Radio noise leaks through the gap between a port cage and the front panel of a switch, and this part must bridge that gap electrically all the way round. The cage is a stainless box of 14.5 x 25.0 mm outside, with corners of 0.5 mm radius, except the lower right one seen from the front, which is square: the sheet's edges meet there. It stands centred in an opening of 15.5 x 26.0 mm. Counted back from the cage's mouth, the 1 mm panel lies from 0.3 to 1.3 mm, a board begins at 2.8 mm with its top 0.7 mm under the cage, and from 8.5 mm one side wall of the cage runs down to the board. The cage enters the opening from behind, with the part already on it. The board is held by M3 screws in 3.4 mm holes, which leave it 0.2 mm of play each way. No gap between contacts should exceed 8 mm. We use 32,000 a year.

Only 0.5 mm is free on each side, and 0.9 mm in the larger opening asked for below, so the part is stamped from 0.1 mm spring strip, full-hard stainless 301. A band 2 mm wide wraps the cage from 5.5 to 7.5 mm behind the mouth, clear of the panel and of the side wall, and is spot-welded on. The cage's square corner would stand 0.2 mm into a rounded corner of the band, so the band is open there, and ends 0.5 mm short of the corner on both faces.

From the band 24 fingers run forward: four each above and below, each 2.4 mm wide at a pitch of 3 mm, and eight on each side. Contacts are thus 0.6 mm apart, and a few millimetres at the corners. Each finger bows outward and peaks 1 mm behind the mouth, inside the panel's thickness. Its tip slopes back towards the cage, so it leads itself into the opening. Under the cage, a finger that rose straight to its peak would pass the board's edge with only 0.02 mm to spare. So the fingers rise gently as far as 3 mm behind the mouth and steeply from there, which leaves 0.2 mm.

The board's play alone lets a cage stand 0.2 mm off centre. Fingers that peak 0.53 mm off the cage, only 0.03 mm more than the gap in an opening of 15.5 x 26.0 mm, would go in lightly but fall 0.17 mm short of this, and a whole side could stand open. Higher fingers need more room to bend, so the panel's designer is asked for openings of 16.3 x 26.8 mm. These leave 0.9 mm free on each side of the cage and 1.1 mm of panel under the air vents.

The fingers peak 1.12 mm off the cage, with the outside of their tips 0.67 mm off. They keep contact with a cage up to 0.2 mm off centre; on its tight side they bend by 0.42 mm, to about 770 MPa, which full-hard 301 bears. Fingers 1 mm shorter would reach about 1,370 MPa and stay bent. On a centred cage each finger presses with about 0.4 N, so the board needs a push of up to about 10 N for each cage on it.

In height, the cage stands on the board's top, and a 1.6 mm board varies by 0.16 mm; with the openings held to 0.1 mm above the board's seats, which is also asked of the panel's designer, the two make 0.19 mm as the root of their squares. Sideways, the board's play alone would use up the 0.2 mm, so gauges in the openings centre the cages while the board is screwed down.

The part in FreeCAD (millimetres):

```python
"""SFP spring collar."""

import FreeCAD as App
import Part
from FreeCAD import Vector

CAGE_T = 0.25
CAGE_GAP = 0.9  # in panel openings of 16.3 x 26.8
SFP_W = 14
SFP_H = 8.95
DIVIDER_H = 6.6
STACK_H = 2 * SFP_H + DIVIDER_H
COLLAR_T, COLLAR_Y, FINGER_W, FINGER_PITCH = 0.1, (5.5, 7.5), 2.4, 3


def bent(corners, t, r):
    """Section of bent sheet: one face runs through the corners, the metal lies to their left."""
    face = [Vector(0, *c) for c in corners]
    along = [(q - p).normalize() for p, q in zip(face, face[1:])]
    left = [Vector(0, -d.z, d.y) for d in along]
    front, back = [face[0]], [face[0] + left[0] * t]
    for p, m, n in zip(face[1:], left, left[1:]):
        # signed radius of the face, positive where the bend's centre is on the metal's side
        radius = r + t if m.cross(n).x > 0 else -r
        centre = p + (m + n) * (radius / (1 + m.dot(n)))
        for normal in (m, (m + n).normalize(), n):
            front.append(centre - normal * radius)
            back.append(centre - normal * (radius - t))
    front.append(face[-1])
    back.append(face[-1] + left[-1] * t)

    outline = []
    for points, following in ((front, back[-1]), (back[::-1], front[0])):
        for i in range(1, len(points) - 1, 3):
            outline.append(Part.LineSegment(points[i - 1], points[i]))
            outline.append(Part.Arc(*points[i:i + 3]))
        outline.append(Part.LineSegment(points[-2], points[-1]))
        outline.append(Part.LineSegment(points[-1], following))
    return Part.Face(Part.Wire([curve.toShape() for curve in outline]))


def rounded_block(half_x, half_z, radius):
    """Block as deep as the band, with its edges along Y rounded."""
    block = Part.makeBox(2 * half_x, depth, 2 * half_z, Vector(-half_x, y, -half_z))
    return block.makeFillet(radius, [e for e in block.Edges if e.BoundBox.YLength > depth / 2])


w = SFP_W
h = STACK_H

t, r, y = COLLAR_T, 2 * CAGE_T, COLLAR_Y[0]
a, b = w / 2 + CAGE_T + t, h / 2 + CAGE_T + t
depth = COLLAR_Y[1] - COLLAR_Y[0]

# the fingers stay low as far as the board's edge, then rise to the panel
section = bent([(y, 0), (y - 0.5, 0), (3, 0.3), (1, CAGE_GAP - t + 0.28), (0.1, 0.57)], t, r)
finger = section.translated(Vector(-FINGER_W / 2, 0, 0)).extrude(Vector(FINGER_W, 0, 0))

opening = rounded_block(a - t, b - t, r)
# the band is open at the cage's square corner
seam = Part.makeBox(
    2 * r, 2 * depth, 2 * r, Vector(a - t - r, sum(COLLAR_Y) / 2 - depth, t - b - r)
)
band = rounded_block(a, b, r + t).cut(opening).cut(seam)

fingers = []
for turn, reach, side in ((0, b, w), (90, a, h), (180, b, w), (270, a, h)):
    count = int(side / FINGER_PITCH / 2) * 2
    for i in range(count):
        x = (i - (count - 1) / 2) * FINGER_PITCH
        placed = finger.translated(Vector(x, 0, reach))
        fingers.append(placed.rotated(Vector(0, 0, 0), Vector(0, 1, 0), turn))

result = band.multiFuse(fingers).removeSplitter()
Part.show(result)
```
